This rail carries the left ends of four seat slats in a folding bench and turns on a rivet in the front leg. Positions are from that 8 mm rivet, along the rail and square to it.

- Slats: round-ended tenons 47.9 × 11.9 × 17 mm, long side along the rail, entering the inner face 13 mm above the rivet, at 41 mm behind it and 36, 113 and 190 mm ahead. The slats are 60 mm wide.
- Stop bar: 19.9 mm round, centre 169 mm behind and 37 mm above; the rail's top edge presses up on it with up to 1,260 N.
- Guide pin: 10 × 30 mm, half-grooved for pressing in, 179 mm behind and 14 mm above. It stands 12 mm out of the outer face and takes 820 N.
- Each slat brings 250 N, or any one of them 1,000 N from a foot near its end; the rivet carries up to 2,100 N.
- The legs pass 1.6 mm outside the rail.
- Always outdoors, without finish. 3,000 a year.

A foot at the end of the front slat bends the rail most, and the peak is at the rivet: 1,000 × 190 = 190 N m. A teak bar, 40 mm deep and 22 mm thick, keeps about 4,500 mm³ of section modulus at the hole and sees 42 MPa, against 90 at breaking.

The rivet hole lies 8 mm below the rail's middle. The weight presses the rail down on the rivet, so the 24 mm of wood above the hole does the work. Along the rail, the hole falls between two slat mortises and stays 11 mm clear of the nearer one.

The stop bar would touch a flat edge along a line only. A saddle of 12 mm radius, 1 mm deep, gives it a wider bed. The tail runs 39 mm past the bar's centre.

Mortises and pin hole are 18 mm deep and leave 4 mm of wood. The pin hole is 9.8 mm, for a press fit. The bar is moulded, sawn to 456 mm and routed. Nose and tail corners are rounded 15 mm and edges 3 mm.

CAD program (CadQuery, mm):

```python
"""Seat rail left, drawn upside down: x runs from the rivet toward the nose, and y points down.

y = 0 is the rail's middle, 8 mm above the rivet; z = 0 is the inner face, and the outer face is at z = -22.
"""

from math import acos, cos, degrees, radians, sin
import cadquery as cq

BAR_W, BAR_T, EDGE_R = 40, 22, 3    # section of legs and seat rails
FOOT_R = BAR_W / 2
MORTISE_DEPTH, MOUTH = 18, 1        # round-ended, with a chamfered mouth
GLUE = 0.1
SLAT_MORTISE = (48, 12)
LEAN = 24
PIVOT_AT = 444
LINK_AT = 648
HINGE_AT = 610
NOSE, TAIL, NOSE_R, SLOPE = 248, 208, 15, 4.5
PIVOT_DROP, PIN_RISE = 8, 6                     # holes below and above the rail's middle
SADDLE, SADDLE_R = 1, 12                        # hollow in the tail's top, in which the stop bar beds
SLATS = 4
SLAT_PITCH = 77
FIRST_SLAT = -41
SLAT_T = 22
SLAT_SINK = 4
STOP_D = 20
PIVOT_D = 8
RIVET_PLAY = 0.2
PIN_HOLE = 9.8
PIN_DEPTH = 18
HINGE_BACK = 41


def frame(point, lean, along=0, behind=0):
    """Side view of a bar that leans back: x runs up it, y behind it, and point lies at (along, behind)."""
    plane = cq.Plane(point, xDir=(0, sin(radians(lean)), cos(radians(lean))), normal=(-1, 0, 0))
    return cq.Plane(plane.toWorldCoords((-along, -behind)), plane.xDir, plane.zDir)


FRONT = frame((0, 0, FOOT_R), LEAN, along=FOOT_R)
PIVOT = FRONT.toWorldCoords((PIVOT_AT, 0))
HINGE = FRONT.toWorldCoords((LINK_AT, HINGE_BACK))
SPLAY = degrees(acos((HINGE.z - FOOT_R) / (HINGE_AT - FOOT_R)))
REAR = frame(HINGE, -SPLAY, along=HINGE_AT)
SEAT = frame(PIVOT, SLOPE - 90, behind=-PIVOT_DROP)


def on_rear_leg(height):
    """How far from its foot the rear leg passes a height above the rail's middle."""
    return (height - SEAT.toLocalCoords(REAR.origin).y) / REAR.xDir.dot(SEAT.yDir)


STOP_AT = on_rear_leg(BAR_W / 2 - SADDLE + (STOP_D - GLUE) / 2)
STOP_BACK = -SEAT.toLocalCoords(REAR.toWorldCoords((STOP_AT, 0))).x
PIN_AT = on_rear_leg(PIN_RISE)
PIN = REAR.toWorldCoords((PIN_AT, 0))
PIN_BACK = -SEAT.toLocalCoords(PIN).x
SLAT_RISE = BAR_W / 2 - SLAT_SINK - SLAT_T / 2
SLATS_AT = [FIRST_SLAT + i * SLAT_PITCH for i in range(SLATS)]
hand = -1

rail = (
    cq.Workplane("XY")
    .moveTo((NOSE - TAIL) / 2, 0)
    .rect(NOSE + TAIL, BAR_W)
    .extrude(-BAR_T)
    .edges("|Z").fillet(NOSE_R)
    .faces("|Z").edges().fillet(EDGE_R)
    .pushPoints([(x, hand * SLAT_RISE) for x in SLATS_AT])
    .slot2D(*SLAT_MORTISE)
    .cutBlind(-MORTISE_DEPTH)
)
mouths = rail.faces(">Z").val().innerWires()
rail = rail.newObject(mouths).edges().chamfer(MOUTH)

saddle = (
    cq.Workplane("XY")
    .moveTo(-STOP_BACK, hand * (BAR_W / 2 - SADDLE + SADDLE_R))
    .circle(SADDLE_R)
    .extrude(-BAR_T)
)
pivot_hole = (
    cq.Workplane("XY")
    .moveTo(0, -hand * PIVOT_DROP)
    .circle((PIVOT_D + RIVET_PLAY) / 2)
    .extrude(-BAR_T)
)
pin_hole = (
    cq.Workplane("XY", origin=(-PIN_BACK, hand * PIN_RISE, -BAR_T))
    .circle(PIN_HOLE / 2)
    .extrude(PIN_DEPTH)
)

result = rail.cut(saddle).cut(pivot_hole).cut(pin_hole)
```
